Inside an oven cabinet, an upright wall divides the insulated hot compartment from the electrics bay. Datum: the cabinet's lower rear outer edge; y forward, z up (mm).
- Joins back and front (inner faces y = 1 and 359), floor and top (z = 1 and 429).
- Insulating board starts 1.5 behind its bay face, from y = 21 to 337.
- An electrical chassis of about 1 kg stands 9 off the bay face at y 88 and 278, z 76 and 326.
- A 10 mm tube passes at y 31, z 180, and a 6 mm tube at y 31, z 115. Each enters from the bay with its elbow, which reaches y = 57 and is up to 20 high. The tubes follow 16 further back; the thinner is also lifted 7.
- M3 studs for the passages' covers: y 44 and 58, z 146 and 160.
- Grommets for 16 mm holes in 1 mm sheet: (50, 258), (31, 215). Cable clips, M4: (61, 213), (42, 308).
- 2,000 yearly.

Most of this wall is set by what has to pass through it. It is 1 mm DC01, the thickness the grommets grip, laser-cut, folded and powder-coated. Flanges of 14 mm on all four edges point into the hot compartment and are spot-welded to the cabinet, so the bay face stays flat.

Each tube has a slot of 52 × 22, from y = 8 to 60. With the thicker tube drawn back 16 mm, its rear side is at 31 − 16 − 5 = 10, and its elbow, which goes through first, passes at 57, so both ends clear. The height of 22 takes the 20 mm elbow. The lower slot is centred at z = 121, 6 mm above its tube, because that tube is lifted while it goes in. Round holes for the tubes alone would stop the elbows.

Four 7.1 mm holes take pressed-in standoffs for the chassis. Holes of 4 and 3 mm take pressed studs for clips and covers, so nobody has to hold a screw from the insulated side.

The model, in build123d:

```python
"""Partition. The origin is the middle of the bay face, at y = 180 and z = 215 from the cabinet's lower rear edge; x points forward, y up and z into the bay.
The heights of holes and slots below are counted from the ground, 32 under that edge."""

from build123d import *

HEIGHT = 430
DEPTH = 360
FOOT_H = 32
MID_Z = FOOT_H + HEIGHT / 2
SKIN = 1
SHEET = 1
LAP = 14
STANDOFF = {3: (4.2, 8), 4: (7.1, 10)}  # clinch standoffs: hole, length
CLINCH_STUD_D, PLATE_STUD_D = 4, 3
VACUUM_Z = 212
VENT_Z = 147
PIPE_Y = 31
VENT_LIFT = 7
PIPE_SLOT, PIPE_SLOT_Y, PIPE_SLOT_ZS = (52, 22, 4), 34, (VACUUM_Z, VENT_Z + VENT_LIFT - 1)  # let both pipes and their elbows through the partition
PLATE_STUD_YS, PLATE_STUD_ZS = (44, 58), (192, 178)
CHASSIS_AT = (183, 233)
CHASSIS_SCREWS = (190, 250)
GROMMETS = [(50, 290), (PIPE_Y, MID_Z)]
GROMMET_HOLE = 16
CLIP_SCREW = 11
CLIPS = [(GROMMETS[0][0], 245), (PIPE_Y, 340)]  # P-clips on the partition take the pull off both passages
CUT = Mode.SUBTRACT


def bent(points, t, r=None):
    """Section of folded sheet: the points follow one face, the metal lies to their left, r is the inside radius."""
    r = r or t
    line = [Vector(p) for p in points]
    ways = [(b - a).normalized() for a, b in zip(line, line[1:])]
    lefts = [Vector(-way.Y, way.X) for way in ways]
    other = [p + (a + b) * (t / (1 + a.dot(b))) for p, a, b in zip(line, lefts[:1] + lefts, lefts + lefts[-1:])]
    with BuildSketch() as section:
        Polygon(*line, *other[::-1], align=None)
        for k in range(1, len(line) - 1):
            outer, inner = (line[k], other[k]) if ways[k - 1].cross(ways[k]).Z > 0 else (other[k], line[k])
            fillet(section.vertices().sort_by_distance(outer)[0], r + t)
            fillet(section.vertices().sort_by_distance(inner)[0], r)
    return section.sketch


def channel(width, depth, t, lip=0, r=None):
    """Section of a channel whose back lies on the x axis and whose legs point down, with lips turned in."""
    legs = [(width / 2, -depth), (width / 2, 0), (-width / 2, 0), (-width / 2, -depth)]
    return bent([(width / 2 - lip, -depth), *legs, (lip - width / 2, -depth)] if lip else legs, t, r)


def pan(width, height, depth, t, lip=0):
    """Sheet with four edges folded down; its outer face lies on z = 0."""
    with BuildPart() as blank:
        extrude(Plane.YZ * channel(height, depth, t, lip), width / 2 - 2 * t, both=True)
        extrude(Plane.XZ * channel(width, depth - (2 * t if lip else 0), t), height / 2 - 2 * t, both=True)
        if lip:  # the lips that are folded first stop short of the punch
            extrude(Plane.XZ * channel(width, depth, t, lip), height / 2 - depth - lip, both=True)
    return blank.part


ON_SIDE = Plane.XY.shift_origin((-DEPTH / 2, -MID_Z, 0))  # a side pan's face, in the cabinet's y and z


def side_pan():
    return pan(DEPTH - 2 * SKIN, HEIGHT - 2 * SKIN, LAP, SHEET)


with BuildPart() as wall:
    add(side_pan())
    with BuildSketch(ON_SIDE):
        with Locations(*[(PIPE_SLOT_Y, z) for z in PIPE_SLOT_ZS]):
            RectangleRounded(*PIPE_SLOT)
        with Locations(*GROMMETS):
            Circle(GROMMET_HOLE / 2)
        with Locations(CHASSIS_AT), GridLocations(*CHASSIS_SCREWS, 2, 2):
            Circle(STANDOFF[4][0] / 2)
        with Locations(*[(y + CLIP_SCREW, z) for y, z in CLIPS]):
            Circle(CLINCH_STUD_D / 2)
        with Locations(*[(y, z) for z in PLATE_STUD_ZS for y in PLATE_STUD_YS]):
            Circle(PLATE_STUD_D / 2)
    extrude(amount=-SHEET, mode=CUT)

result = wall.part
```
